Nine removable racks, each a tower of microplates on a rotating store, need an upper end that ties the walls together and lets one hand lift the rack. From the centre of the side walls, their inner faces stand 43.5 mm to left and right and run 50 mm to front and rear, with 3.4 mm holes at -40, 0 and +40 mm; a back strip stands 80 mm behind the centre, with two such holes 14 mm apart, and all holes lie 4 mm below the rack's top. The boxes' weight acts 16 mm behind the centre, the highest box ends 46 mm below the rack's top, the pull is at most 60 N, and the next racks leave 43.7 mm on either side at the back strip; 900 a year, for steam at 121 °C and dry heat at 160 °C.

This piece is both the rack's upper tie and its handle, so it is a single 8 mm plate of aluminium 6061-T6, milled and anodised, with no plastic grip to suffer in the oven.

Two slots of 62 x 24 mm leave a bar 36 mm wide for the hand. The bar's middle lies 15 mm behind the centre, 1 mm from the line of the boxes' weight, so the rack hangs upright. A pull of 60 N in the middle of the 62 mm span gives 60 x 62 / 4 / 373 mm³ = 2.5 MPa, the bar's rounded edges allowed for. Fingers have 46 - 8 = 38 mm between the plate and the highest box. The slots' edges are rounded to a radius of 2 mm, above and below; left square, they would cut into the fingers that pull on them with up to 60 N.

The walls and back strip are held by M3 screws in the plate's edges; 8 mm leaves 2.5 mm of metal above and below each thread. Behind the side walls the plate narrows from 87 to 66 mm. At its full width it would have only 0.2 mm to the next rack's space.

The part in build123d (millimetres):

```python
"""Stacker top: the rack's upper end plate.

The origin is at the centre of the side walls, on the plate's underside, 8 mm below the rack's top.
x points to the rack's front, so LEFT here is the rack's rear, and FRONT and BACK are its two sides.
"""

from build123d import *

LEFT = (-1, 0, 0)
FRONT = (0, -1, 0)
BACK = (0, 1, 0)
PITCH = {2: 0.4, 2.5: 0.45, 3: 0.5, 4: 0.7, 5: 0.8, 6: 1, 8: 1.25, 10: 1.5, 12: 1.75, 16: 2}


def pair(x, *ys):
    return [(side * x, y) for side in (-1, 1) for y in ys]


STACKER_H = 544
STACKER_W = 87
STACKER_FRONT = 50
STACKER_BACK = -80
END_T = 8
TAIL_W = 66
SIDE_SCREWS = [(x, z) for x in (-40, 0, 40) for z in (END_T / 2, STACKER_H - END_T / 2)]
BACK_SCREWS = pair(7, END_T / 2, STACKER_H - END_T / 2)
GRIP, GRIP_X, GRIP_R = (62, 24), (15, -45), 2  # the slots' edges are rounded for the fingers


def facing(origin, way):
    return Plane(origin, z_dir=way).location


def on_y(points, y, way):
    return [facing((x, y, z), way) for x, z in points]


def on_x(points, x, way):
    return [facing((x, y, z), way) for y, z in points]


def holes(places, d, depth=None):
    with Locations(*places):
        Hole(d / 2, depth)


def tapped(places, d, depth):
    holes(places, d, depth)
    holes(places, round(d - PITCH[d], 2), depth + 2 * PITCH[d])


def end_plate():
    with BuildPart() as plate:
        half = [(STACKER_BACK, TAIL_W / 2), (-STACKER_FRONT, STACKER_W / 2), (STACKER_FRONT, STACKER_W / 2)]
        with BuildSketch():
            Polygon(*[(x, -y) for x, y in half], *half[::-1], align=None)
        extrude(amount=END_T)
        sides, back = SIDE_SCREWS[::2], BACK_SCREWS[::2]
        tapped(on_y(sides, STACKER_W / 2, BACK) + on_y(sides, -STACKER_W / 2, FRONT) + on_x(back, STACKER_BACK, LEFT), 3, 6.5)
    return plate.part


with BuildPart() as top:
    add(end_plate())
    with BuildSketch(), Locations(*[(x, 0) for x in GRIP_X]):
        SlotOverall(*GRIP, rotation=90)
    extrude(amount=END_T, mode=Mode.SUBTRACT)
    faces = top.faces().sort_by(Axis.Z)
    fillet([edge for face in (faces[0], faces[-1]) for wire in face.inner_wires() for edge in wire.edges()], GRIP_R)

result = top.part
```
